- Carries a servo motor's located bearing and its brake. Datum: front joint z = 0, shaft axis, z rearward.
- Stator housing: 83.91 spigot 3 long, 80 × 1.5 O-ring; 4 mm dowel at (22.5, 39.1), 8 deep; M4 screws at (±39.3, ±22.8), heads seated at z = 15.5.
- Winding: radius 21.5 to 38, to z = 14.8; inward of radius 23 only to z = 8.
- Rotor: turns inside the winding; its end disc, 41 across, ends at z = 5; the shaft runs on, 21 across to z = 6, then 19 to the bearing.
- Bearing: 35 outside, z = 10.5 to 21.5; a 55.6 plate clamps it with three M3 × 8 on a 46 circle.
- Brake: face z = 26, 55.96 spigot, three M4 on a 69 circle. Plate and brake screws: 90°, 210°, 330°.
- Rear housing: meets at z = 20, 81 bore, 78 × 2 O-ring, four M4 on the 69 circle at 45°; four corner lugs 4.5 long, from |x| = 22, |y| = 37 outward.
- Lead carrier: passes on −y, 37.4 wide, to radius 36.4.
- Loads: 114 N radial, 170 N axial, 8 Nm braking; about 120 °C.
- Within 89 square; 10,000 yearly.

Bearing, brake and two housings all meet here, so one die casting in A380 carries every seat, turned from both sides. The die parts at the bevel of the rear joint.

The bearing boss is 41 mm across and reaches forward inside the winding's ring, which saves motor length. The bearing stops on a shoulder at its front and stands 0.2 mm proud of the floor behind, so the plate presses on the ring first. Hot aluminium opens round steel, and without that clamp the ring could creep. The web under the plate is 4.8 mm thick and tapped right through.

The plate's 56 mm recess also centres the brake. Seven bosses with M4 threads 9 mm long take the brake and housing screws.

A cast window, 38 mm wide at its narrow end, passes the leads. Notches 4.5 mm deep sink the tie screws' heads below the rear joint, and pockets with 0.2 mm of side play take the lugs.

CAD program (build123d, mm):

```python
"""Rear shield."""

from functools import cache
from math import cos, radians, sin, sqrt, tan
from build123d import *

FLANGE = 89
FRONT_L = 49.5
MIDDLE_L = 60
REAR_L = 20
REAR_AT = FRONT_L + MIDDLE_L
MIDDLE_CROSS = (44, 28.5, 8, 26.6, 28.6, 1.5, 44)
REAR_CROSS = (44.5, 29.5, 6.5, 29.2, 29.7, 1, 46.2)
RECESS_R = 1.2
GROOVES, GROOVE_W = (19.2, 22.2), 2.3
BLEND_L = 2.5  # the rear shield rounds down to the stator housing
LUG_X, LUG_Y, LUG_L, LUG_R, LUG_PLAY, LUG_END_PLAY = 22, 37, 4.5, 3.5, 0.2, 0.4
NOTCH_W, NOTCH_DEPTH, NOTCH_ANGLE, NOTCH_OUT = 9.6, 4.5, 30, 0.1  # for the heads of the tie screws
SEAM = 0.4  # bevel along the joints
DRAFT, CORE_DRAFT, STOCK, WALL, FILLET = 0.6, 1.2, 0.5, 4, 1.5
LEAD_IN, BREAK = 0.5, 0.3  # chamfers
ROOM_R = 39
REGISTER_D = 84
REAR_REGISTER_L = 3
RECESS_PLAY = 0.1
PILOT_D, PILOT_L, PILOT_PLAY = 81, 6, 0.04  # the rear shield's spigot
TIE_X = 39.3
TIE_Y = 22.8
DOWEL_X = 22.5
DOWEL_Y = 39.1
DOWEL_D = 4
DOWEL_L = 16
M4_CLEAR = 4.5
FACE_GROOVE_W = 2
FACE_GROOVE_DEPTH = 1.15
PILOT_RING, PILOT_GROOVE_W, PILOT_GROOVE_AT = (78, 2), 2.65, 2
INNER_PCD = 69
BRAKE_ANGLES, HOUSING_ANGLES = (90, 210, 330), (45, 135, 225, 315)
REAR_RECESS = REAR_REGISTER_L + RECESS_PLAY
DOWEL_DEPTH = DOWEL_L / 2 + 1
DOWEL_DRILL, DOWEL_DRILLED = DOWEL_D - 0.2, DOWEL_DEPTH + 0.6
REAR_BEARING = (15, 35, 11)
REAR_BEARING_AT = 120
PLATE_SEAT_D = 56
PLATE_T = 3
PLATE_PCD, PLATE_GAP, PLATE_SCREW_L = 46, 0.2, 8  # the ring stands proud by the gap; three M3 at 0.6 Nm give 3 kN
SLIP = 0.02
PLATE_AT = REAR_BEARING_AT + REAR_BEARING[2]
CARRIER_TURN = 180
UP = (Align.CENTER, Align.CENTER, Align.MIN)


def slope(degrees):
    return tan(radians(degrees))


def polar(r, degrees):
    return r * cos(radians(degrees)), r * sin(radians(degrees))


def four(x, y):
    return [(x, y), (-x, y), (-x, -y), (x, -y)]


def outline(corners):
    """A flat shape through corners (x, y) or (x, y, radius)."""
    with BuildSketch() as shape:
        with BuildLine():
            Polyline([c[:2] for c in corners], close=True)
        make_face()
        for radius in sorted({c[2] for c in corners if len(c) > 2 and c[2]}):
            spots = [Vector(c[:2]) for c in corners if c[2:] == (radius,)]
            fillet([v for v in shape.vertices() if any((v.center() - s).length < 1e-4 for s in spots)], radius)
    return shape.sketch


def section(corners):
    """Half of a round piece through corners (r, z) or (r, z, radius), ready to revolve."""
    return Plane.XZ * outline(corners)


def cross_corners(sizes, grooved=False, crown=0):
    """The body's section. crown: draft of the lobed sides from a parting at y = 0."""
    half, lobe_w, lobe_r, tip, root, band_r, recess = sizes
    reach = recess * sqrt(2)
    quarter = [(half - lobe_w * slope(crown), lobe_w, lobe_r), (reach - lobe_w, lobe_w, RECESS_R),
               (root, reach - root, RECESS_R), (tip, half, band_r)]
    for x in GROOVES[::-1] if grooved else ():
        quarter += [(x + GROOVE_W / 2, half, 0.3), (x, half - GROOVE_W / 2, 0.9), (x - GROOVE_W / 2, half, 0.3)]
    upper = [(half, 0, 0)] * bool(crown) + quarter + [(-x, y, r) for x, y, r in quarter[::-1]]
    return upper + [(-x, -y, r) for x, y, r in upper]


def cross(sizes, z=0, **style):
    return Pos(Z=z) * outline(cross_corners(sizes, **style))


def shrunk(sizes, by):
    """The sizes of a cross that lies inside another."""
    return [size - by * (k != 5) for k, size in enumerate(sizes)]


def window(inner, outer, half_width):
    """The opening through which the lead carrier passes."""
    with BuildSketch() as shape:
        Circle(outer)
        Circle(inner, mode=Mode.SUBTRACT)
        Rectangle(2 * half_width, 2 * outer, CARRIER_TURN, align=(Align.CENTER, Align.MIN), mode=Mode.INTERSECT)
        fillet(shape.vertices(), FILLET)
    return shape.sketch


def recess(z, into, length):
    """Section of a shield's seat for the stator housing's spigot, with the O-ring groove in its floor."""
    r, floor, groove = REGISTER_D / 2, z + into * (length + RECESS_PLAY), z + into * (length + FACE_GROOVE_DEPTH)
    return section([(0, z), (r + BREAK, z), (r, z + into * BREAK), (r, groove), (r - FACE_GROOVE_W, groove), (r - FACE_GROOVE_W, floor), (0, floor)])


def dowel_hole():
    """From z = 0 toward +z: drilled, then reamed for a press fit."""
    reamed, drilled = (DOWEL_D - SLIP) / 2, DOWEL_DRILL / 2
    with BuildPart() as hole:
        revolve(section([(0, 0), (reamed, 0), (reamed, DOWEL_DEPTH), (drilled, DOWEL_DEPTH), (drilled, DOWEL_DRILLED),
                         (0, DOWEL_DRILLED + drilled * slope(20))]), Axis.Z)
    return hole.part


def core_pins(spots, d, start, end, draft=CORE_DRAFT):
    """Tapered pins of a die, d across at the height start."""
    with BuildPart() as pins:
        with BuildSketch(Plane.XY.offset(start)):
            with Locations(spots):
                Circle(d / 2)
        extrude(amount=end - start, taper=draft)
    return pins.part


TIE_SPOTS = four(TIE_X, TIE_Y)
DOWEL_SPOT = (DOWEL_X, DOWEL_Y)
BRAKE_SPOTS = [polar(INNER_PCD / 2, a) for a in BRAKE_ANGLES]
HOUSING_SPOTS = [polar(INNER_PCD / 2, a) for a in HOUSING_ANGLES]
PLATE_SPOTS = [polar(PLATE_PCD / 2, a) for a in BRAKE_ANGLES]
REAR_BOSS_R, REAR_BOSS_AT, REAR_WINDOW = 20.5, 8, (25.5, 37.1, 19.5)  # window: radii and half width
REAR_TAP_L = 9  # length of the tapped bosses
REAR_CORE_D, REAR_CORE_L = 3.6, 13  # core out the corners
REAR_SEAT_AT = REAR_BEARING_AT - REAR_AT
REAR_END = REAR_L + PILOT_L
PLATE_FLOOR, PLATE_WEB = PLATE_AT - PLATE_GAP - REAR_AT, PLATE_AT + PLATE_T - PLATE_SCREW_L - REAR_AT  # faces of the web under the bearing plate


def rear_window():
    """The finger of the die that forms the window."""
    with BuildPart() as finger:
        extrude(Pos(Z=PLATE_WEB - 1) * window(*REAR_WINDOW), REAR_END + STOCK - PLATE_WEB + 1, taper=2)
    return finger.part


@cache
def rear_shield_casting():
    """As it leaves the die, which parts at the bevel of the joint with the rear housing."""
    seat, web, step, well = REAR_BEARING[1] / 2 - STOCK, REAR_END - WALL, PILOT_D / 2 + STOCK - WALL, PLATE_SEAT_D / 2 - STOCK
    top, edge, ledge, shelf = REAR_L + STOCK, REAR_L - SEAM, REAR_RECESS - STOCK, REAR_END - REAR_TAP_L - 0.4
    nose = shrunk(REAR_CROSS, (edge - BLEND_L) * slope(DRAFT))
    with BuildPart() as casting:
        loft([cross([a + (b - a) * part for a, b in zip(MIDDLE_CROSS, nose)], z) for z, part in ((-STOCK, -0.5), (0.8, 0.62), (BLEND_L, 1))])
        loft([cross(nose, BLEND_L), cross(REAR_CROSS, edge), cross(shrunk(REAR_CROSS, SEAM + STOCK), top)], ruled=True)
        with Locations((0, 0, top)):
            Cone(PILOT_D / 2 + STOCK + 0.1, PILOT_D / 2 + STOCK, PILOT_L, align=UP)
        # the room for end winding and board, round the bearing boss; the bearing seat and the plate's recess are cored from the rear
        revolve(section([(0, -STOCK), (REGISTER_D / 2 - STOCK, -STOCK), (REGISTER_D / 2 - STOCK - 0.2, ledge), (ROOM_R, ledge),
                         (ROOM_R - 0.45, shelf - 1.5, FILLET), (step + 0.2, shelf, FILLET), (step, web, FILLET), (well + WALL + 0.3, web, FILLET),
                         (well + WALL, PLATE_WEB, FILLET), (REAR_BOSS_R + 0.35, PLATE_WEB, 1), (REAR_BOSS_R, REAR_BOSS_AT, 1),
                         (seat - 2.5, REAR_BOSS_AT), (seat - 2.7, REAR_SEAT_AT + STOCK), (seat - 0.35, REAR_SEAT_AT + STOCK),
                         (seat + 0.1, PLATE_FLOOR + STOCK), (well - 0.25, PLATE_FLOOR + STOCK), (well + 0.1, REAR_END + STOCK),
                         (0, REAR_END + STOCK)]), Axis.Z, mode=Mode.SUBTRACT)
        with Locations([(x, y, REAR_END - REAR_TAP_L) for x, y in BRAKE_SPOTS + HOUSING_SPOTS]):
            Cone(3.7, 4.1, REAR_TAP_L - 1, align=UP)
        add(rear_window(), mode=Mode.SUBTRACT)
        add(core_pins(TIE_SPOTS + four(*DOWEL_SPOT), REAR_CORE_D, -STOCK, REAR_CORE_L), mode=Mode.SUBTRACT)
    return casting.part


def lug_corners(play):
    """A lug of the housing, or with play its pocket in the rear shield."""
    return [(LUG_X - play, LUG_Y - play, LUG_R + play), (LUG_X + 9, LUG_Y - play), (LUG_X + 9, LUG_Y + 9), (LUG_X - play, LUG_Y + 9)]


def lugs(play, z):
    return [Pos(Z=z) * outline([(sx * c[0], sy * c[1], *c[2:]) for c in lug_corners(play)]) for sx, sy in four(1, 1)]


seat, pilot, groove = REAR_BEARING[1] / 2, (PILOT_D - PILOT_PLAY) / 2, REAR_L + PILOT_GROOVE_AT
well = PLATE_SEAT_D / 2
with BuildPart() as shield:
    add(rear_shield_casting())
    # joint face toward the stator housing
    split(bisect_by=Plane.XY, keep=Keep.TOP)
    revolve(recess(0, 1, REAR_REGISTER_L), Axis.Z, mode=Mode.SUBTRACT)
    # joint face, spigot with its O-ring groove, and the brake's face
    revolve(section([(FLANGE, REAR_L), (pilot, REAR_L), (pilot, groove), (PILOT_RING[0] / 2, groove),
                     (PILOT_RING[0] / 2, groove + PILOT_GROOVE_W), (pilot, groove + PILOT_GROOVE_W), (pilot, REAR_END - LEAD_IN),
                     (pilot - LEAD_IN, REAR_END), (0, REAR_END), (0, REAR_END + 1), (FLANGE, REAR_END + 1)]), Axis.Z, mode=Mode.SUBTRACT)
    # seat of the located bearing, and the recess that takes its plate and centres the brake
    revolve(section([(0, REAR_SEAT_AT), (seat, REAR_SEAT_AT), (seat, PLATE_FLOOR - LEAD_IN), (seat + LEAD_IN, PLATE_FLOOR), (well, PLATE_FLOOR),
                     (well, REAR_END - BREAK), (well + BREAK, REAR_END), (0, REAR_END)]), Axis.Z, mode=Mode.SUBTRACT)
    with Locations(PLATE_SPOTS):
        Cylinder(1.5, REAR_END, align=UP, mode=Mode.SUBTRACT)  # M3, tapped through the web
    # notches for the tie screws' heads, pockets for the housing's lugs
    with BuildSketch(Plane.XY.offset(REAR_L)):
        middle, end = (Vector(TIE_X, TIE_Y) + Vector(polar(out, NOTCH_ANGLE)) for out in (NOTCH_W / 2, NOTCH_OUT))
        for sx, sy in four(1, 1):
            SlotCenterPoint((sx * middle.X, sy * middle.Y), (sx * end.X, sy * end.Y), NOTCH_W)
    extrude(amount=-NOTCH_DEPTH, mode=Mode.SUBTRACT)
    for pocket in lugs(LUG_PLAY, REAR_L):
        extrude(pocket, LUG_L + LUG_END_PLAY, dir=(0, 0, -1), mode=Mode.SUBTRACT)
    with Locations(TIE_SPOTS):
        Hole(M4_CLEAR / 2)
    with Locations(BRAKE_SPOTS + HOUSING_SPOTS):
        Cylinder(2, REAR_END, align=UP, mode=Mode.SUBTRACT)  # M4, tapped through the bosses
    with Locations(DOWEL_SPOT):
        add(dowel_hole(), mode=Mode.SUBTRACT)

result = shield.part
```
